The cargo case hangs from the drone's winch and must swallow it when docked. Design the trough in the lid, 40 a year. Datum: the case's middle; heights are above the ground.

- A roller, 102 across, on the winch's end at x 281, steers the case into line. Its axis stops at height 682.
- The winch and its leads reach x ±330, either way round.
- The lid's underside is at 735.4, with an opening of x ±338, y ±285. The side walls stand at x ±367, with inward flanges at the top. Rain drains through a 10 mm hole in each, at height 590; a foam dam, 6 thick before it is squeezed, seals the trough's end against the wall.
- The line pulls up with 600 N on an M8 swivel at the centre, over a plate with rivets at x ±32, y ±38.
- Gussets from the legs rivet on at x 200, 272 and 344 each side, heights 596 and 646. They bring 0.27 kN m in a hard landing.
- Keep the floor above 575, for cargo.

One folded sheet can guide the roller, hold the line and tie the legs, so I laser-cut and bend it from 1 mm 5052.

The middle is a trough with its floor at 580. Its upright walls are 108 apart inside, which leaves the roller 3 mm a side. From their tops, at 681, the sheet slopes outward at 13° to y ±284. A roller that comes down askew lands on a slope and runs to the middle, turning the case as it goes. Flat lips 24 wide then rivet under the lid.

The trough is also a beam between the legs. The U alone has about 5,100 mm³, so 0.27 kN m gives some 53 MPa, well below yield.

It is 726 long, just short of the side walls. The drain holes' lower edge, at 585, is 4 above the trough's floor, so up to 0.3 litres of rain stay in it until the case is tipped toward a side wall. The upper slopes and lips are cut back to x ±338, to pass the walls' flanges. Holes take the swivel, its plate, the gussets and the lid's rivets.

The part in FreeCAD (millimetres):

```python
"""Winch well. The winch's roller runs down the two slopes and turns the case into line; the upright walls then leave 3 a side.
It is also the beam that ties the two pairs of legs. Rain leaves at each end, by a hole in the case's side wall."""

import math
import FreeCAD as App
import Part
from FreeCAD import Vector

CLEAR = {3: 3.4, 4: 4.5, 5: 5.5, 6: 6.6, 8: 9}
RIVET_HOLE = 4.9
CASE_TOP = 736
SKIN_T = 0.6
WALL_TOP = CASE_TOP - SKIN_T
FITTING_T = 1.5
WELL_X, WELL_Y, WELL_FLOOR, WELL_T, WELL_LIP = 338, 55, 580, 1, 24  # takes the winch when docked
VALLEY_FOOT, VALLEY_Y, VALLEY_NOTCH = 681, 284, 0.9  # the lid falls to the well from both ends; notch: how far up the slope the sheet runs on to the side walls
WELL = [(WELL_Y, WELL_FLOOR), (WELL_Y, VALLEY_FOOT), (VALLEY_Y, WALL_TOP - WELL_T), (VALLEY_Y + WELL_LIP, WALL_TOP - WELL_T)]
WELL_END = 363
GUSSET_RIVETS = [(x, z) for x in (200, 272, 344) for z in (596, 646)]
LIFT_RIVETS = (32, 38)
SIDES = (1, -1)


def quad(x, y):
    return [(x, y), (-x, y), (-x, -y), (x, -y)]


def outline(points, x):
    """A polygon in the YZ plane at x; a third number rounds that corner."""
    corners = []
    for before, point, after in zip([points[-1], *points[:-1]], points, [*points[1:], points[0]]):
        p = Vector(x, point[0], point[1])
        if len(point) == 2:
            corners.append((p,))
            continue
        radius = point[2]
        u = (Vector(x, before[0], before[1]) - p).normalize()
        v = (Vector(x, after[0], after[1]) - p).normalize()
        half = u.getAngle(v) / 2
        inward = (u + v).normalize()
        reach = radius / math.tan(half)
        corners.append((p + u * reach, p + inward * (radius / math.sin(half) - radius), p + v * reach))
    edges = []
    for corner, following in zip(corners, [*corners[1:], corners[0]]):
        if len(corner) == 3:
            edges.append(Part.Arc(*corner).toShape())
        edges.append(Part.LineSegment(corner[-1], following[0]).toShape())
    return Part.Face(Part.Wire(edges))


def shifted(points, by):
    """The polyline moved to its left."""
    normals = [((a[1] - b[1]) / math.dist(a, b), (b[0] - a[0]) / math.dist(a, b)) for a, b in zip(points, points[1:])]
    corners = zip([normals[0], *normals], [*normals, normals[-1]])
    return [tuple(p[i] + by * (m[i] + n[i]) / (1 + m[0] * n[0] + m[1] * n[1]) for i in (0, 1)) for p, (m, n) in zip(points, corners)]


def folded(points, thickness, radius):
    """The section of a bent sheet that lies to the left of the polyline; radius is the inside one."""
    other = shifted(points, thickness)
    near, far = [points[0]], [other[0]]
    for a, b, c, q in zip(points, points[1:], points[2:], other[1:]):
        left = (b[0] - a[0]) * (c[1] - b[1]) > (b[1] - a[1]) * (c[0] - b[0])
        near.append((*b, radius + thickness * left))
        far.append((*q, radius + thickness * (not left)))
    return [*near, points[-1], other[-1], *reversed(far)]


def drill(d, places, depth, along=Vector(0, 0, -1)):
    """Holes from each place, to a depth."""
    return [Part.makeCylinder(d / 2, depth, Vector(*place), along) for place in places]


def heading(start, end):
    return math.degrees(math.atan2(end[1] - start[1], end[0] - start[0]))


def between(start, end, share):
    return tuple(a + (b - a) * share for a, b in zip(start, end))


def valley_end():
    return between(*WELL[1:3], VALLEY_NOTCH)


section = folded([*[(-y, z) for y, z in reversed(WELL)], *WELL], WELL_T, FITTING_T)
well = outline(section, -WELL_END).extrude(Vector(2 * WELL_END, 0, 0))

# under the side skins' flanges
y, z = valley_end()
notches = []
for s in SIDES:
    notch = Part.makeBox(2 * (WELL_END - WELL_X), 80, 40, Vector(s * WELL_END - (WELL_END - WELL_X), y, z - 20))
    notch.rotate(Vector(0, y, z), Vector(1, 0, 0), heading(*WELL[1:3]))
    notches += [notch, notch.rotated(Vector(0, 0, 0), Vector(0, 0, 1), 180)]
well = well.cut(notches)

# the gusset rivets' holes run through both walls
wall = WELL_Y + FITTING_T
holes = drill(RIVET_HOLE, [(s * x, wall, z) for x, z in GUSSET_RIVETS for s in SIDES], 2 * wall, Vector(0, -1, 0))
holes += drill(RIVET_HOLE, [(x, y, WELL_FLOOR + 2 * WELL_T) for x, y in quad(*LIFT_RIVETS)], 3 * WELL_T)
holes += drill(CLEAR[8], [(0, 0, WELL_FLOOR + 2 * WELL_T)], 3 * WELL_T)
holes += drill(RIVET_HOLE, [(x, s * (VALLEY_Y + WELL_LIP / 2), WALL_TOP + WELL_T) for x in (-320, -160, 0, 160, 320) for s in SIDES], 3 * WELL_T)
well = well.cut(holes)

result = well
Part.show(result)
```
